The lower leg of a six-legged robot carries its own servo, which turns it about the servo's shaft. Sizes in mm from that axis; z = 0 under the servo's tabs, shaft toward +z, x toward the foot.
- Servo: x = −5.9 to 16.7, 12.2 wide, down to z = −16.8; tab screws 2 x 8 at x = −8.6 and 19.4. Its lead leaves at x = −5.9, z = −13.2. It must come out again.
- Bearing stub on the axis below the servo. It slides in along +x on a dovetail foot, 5.2 wide at z = −19.2, 30° flanks, end at x = 5.5. Two prongs, outer faces at y = ±2.5, z = −18.24 to −16.96, reach x = 19.3; their barbs stand out to ±3.1 from x = 17.1 and are released with tweezers.
- Ground contact at x = 57.5, under a soft bead; 2.3 N upward.
- The fork round it: free between its arms from z = −20.5 to 11, web 26.5 behind the axis. Swing 175°.
- 150 a year.

Servo cradle and leg are one piece, because the servo travels with the foot. I print it in PLA on the servo's seat. The layers then run along the blade, which bends under the foot's load, and the flanks of the stub's groove come out clean. The pocket needs support.

The pocket is open on one flank, with 0.3 mm a side, so the servo slides in and two screws hold it in 1.6 mm pilots. A notch low in the short end lets the lead out and the stub's foot in. The back wall is 1.6 mm. The corners at the box's short end stay within 14 mm of the axis, well clear of the fork's web through the whole swing.

The blade is 8 mm thick and tapers from the full depth of the box, 14.1 mm, to a tip of 0.8 mm radius. A three-cornered window opens its broad end.

The floor has the dovetail groove with 0.1 mm a side. A window 9 mm wide in the end wall catches the barbs and lets tweezers reach them.

CAD program (CadQuery, mm):

```python
"""Claw A."""

from math import cos, radians, sin, tan
import cadquery as cq

LAYER = 0.16
EDGE = 0.5
LEAD_IN = 0.3
FIT = 0.3  # a side, where a printed face slides past another
SNUG = 0.1  # a side, where one print is pushed into another that locates it
PILOT_D = 1.6
PILOT_DEPTH = {"holder": 12, "claw": 7, "seat": 5, "stub": 7, "carrier": 5.5, "tray": 5.1, "charger": 30 * LAYER, "insert": 4.5}
SERVO_X = (-5.9, 16.7)
SERVO_W = 12.2
TAB_HOLES = (-8.6, 19.4)
POCKET_X = (SERVO_X[0] - FIT, SERVO_X[1] + FIT)
POCKET_Y = SERVO_W / 2 + FIT
FLOOR_Z = (-120 * LAYER, -107 * LAYER)
OPEN_Y = -SERVO_W / 2
NOTCH_Y = 4
NOTCH_Z = -10.2
SEAT_X = (-11.5, 22.3)
NECK_D = 5.2
DOVETAIL = 30
DOVETAIL_END = 5.5
DOVETAIL_TOP = FLOOR_Z[1] + LAYER
PRONG = (1.7, 8 * LAYER)  # width and thickness
PRONG_Y = 2.5  # of their outer faces
CATCH_W = 9  # of the window in which tweezers pinch the barbs free
CLAW_X = (-11.3, 19.4)
CLAW_BACK = 8
BLADE_T = 8
BLADE_ROOT = 22.5
TIP = (57.5, 0.6)
TIP_R = 0.8
BLADE_BEND = 29
BLADE_OUTER = (44, 6.3)
BLADE_INNER = (38.5, 0.2)
WINDOW = ((23, 4.2), (40, 3.6), (31, 1.6), (23, -1.8))


def block(x, y, z):
    """A box between two values on each axis."""
    size = (abs(x[1] - x[0]), abs(y[1] - y[0]), abs(z[1] - z[0]))
    return cq.Workplane("XY").box(*size).translate((sum(x) / 2, sum(y) / 2, sum(z) / 2))


def about(size, middle=0):
    return (middle - size / 2, middle + size / 2)


def cut_pocket(body, floor):
    """A servo's pocket down to that height, with a lead-in at its open flank."""
    (near, far), mouth = POCKET_X, OPEN_Y + EDGE
    half = [(0, POCKET_Y), (0, mouth), (2 * EDGE, mouth - 2 * EDGE)]
    outline = [(near - x, y) for x, y in half] + [(far + x, y) for x, y in reversed(half)]
    return body.cut(cq.Workplane("XY").workplane(offset=floor).polyline(outline).close().extrude(-floor))


def cradle(body, seat, pilot_depth):
    """The servo's pocket, the notch for its lead, and the pilots of the tab screws, which begin at that height."""
    body = cut_pocket(body, FLOOR_Z[1])
    body = body.cut(block((SEAT_X[0] - 1, POCKET_X[0]), (OPEN_Y - 1, NOTCH_Y), (FLOOR_Z[0] - 1, NOTCH_Z)))
    return pilot(body.pushPoints([(x, 0, seat) for x in TAB_HOLES]), pilot_depth + seat)


def pilot(places, depth):
    """A tapping screw's pilot, with its lead-in."""
    return places.cskHole(PILOT_D, PILOT_D + 2 * LEAD_IN, 90, depth)


def dovetail(top, play=0.0):
    """The foot of a claw's stub up to that height, or its groove."""
    narrow = NECK_D / 2 + play
    wide = narrow + (top - FLOOR_Z[0]) * tan(radians(DOVETAIL))
    return (
        cq.Workplane("YZ")
        .workplane(offset=POCKET_X[0])
        .polyline([(-narrow, FLOOR_Z[0]), (narrow, FLOOR_Z[0]), (wide, top), (-wide, top)])
        .close()
        .extrude(DOVETAIL_END + play - POCKET_X[0])
    )


upper, lower = (
    (TIP[0] + TIP_R * cos(radians(a)), TIP[1] + TIP_R * sin(radians(a))) for a in (55, -105)
)
part = (
    block(CLAW_X, (OPEN_Y, CLAW_BACK), (FLOOR_Z[0], 0))
    .edges(">Y and (<X or <Z)")
    .chamfer(EDGE)
)

# the curved blade and its window
blade = (
    cq.Workplane("XY")
    .moveTo(BLADE_ROOT, OPEN_Y)
    .lineTo(POCKET_X[1], OPEN_Y)
    .lineTo(POCKET_X[1], CLAW_BACK)
    .lineTo(BLADE_BEND, CLAW_BACK)
    .threePointArc(BLADE_OUTER, upper)
    .threePointArc((TIP[0] + TIP_R, TIP[1]), lower)
    .threePointArc(BLADE_INNER, (BLADE_ROOT, OPEN_Y))
    .close()
    .extrude(-BLADE_T)
)
window = (
    cq.Sketch()
    .segment(WINDOW[3], WINDOW[0])
    .segment(WINDOW[0], WINDOW[1])
    .arc(*WINDOW[1:])
    .assemble()
    .vertices()
    .fillet(0.3)
)
blade = blade.cut(cq.Workplane("XY").placeSketch(window).extrude(-BLADE_T))
part = part.union(blade)

# bevels along the back, which run on to the tip
for z in (0, -BLADE_T):
    back = cq.selectors.BoxSelector(
        (CLAW_X[0], CLAW_BACK - 0.01, z - 0.01), (BLADE_BEND, CLAW_BACK + 0.01, z + 0.01)
    )
    part = part.edges(back).chamfer(EDGE)

part = cradle(part, 0, PILOT_DEPTH["claw"])

# the groove for the stub, the way for its prongs, and the window in which they catch
prong_z = (DOVETAIL_TOP - PRONG[1] - LAYER, DOVETAIL_TOP + LAYER)
part = (
    part.cut(dovetail(FLOOR_Z[1], SNUG))
    .cut(block((DOVETAIL_END, POCKET_X[1]), about(2 * (PRONG_Y + SNUG)), prong_z))
    .cut(block((POCKET_X[1], CLAW_X[1]), about(CATCH_W), prong_z))
)

result = part
```
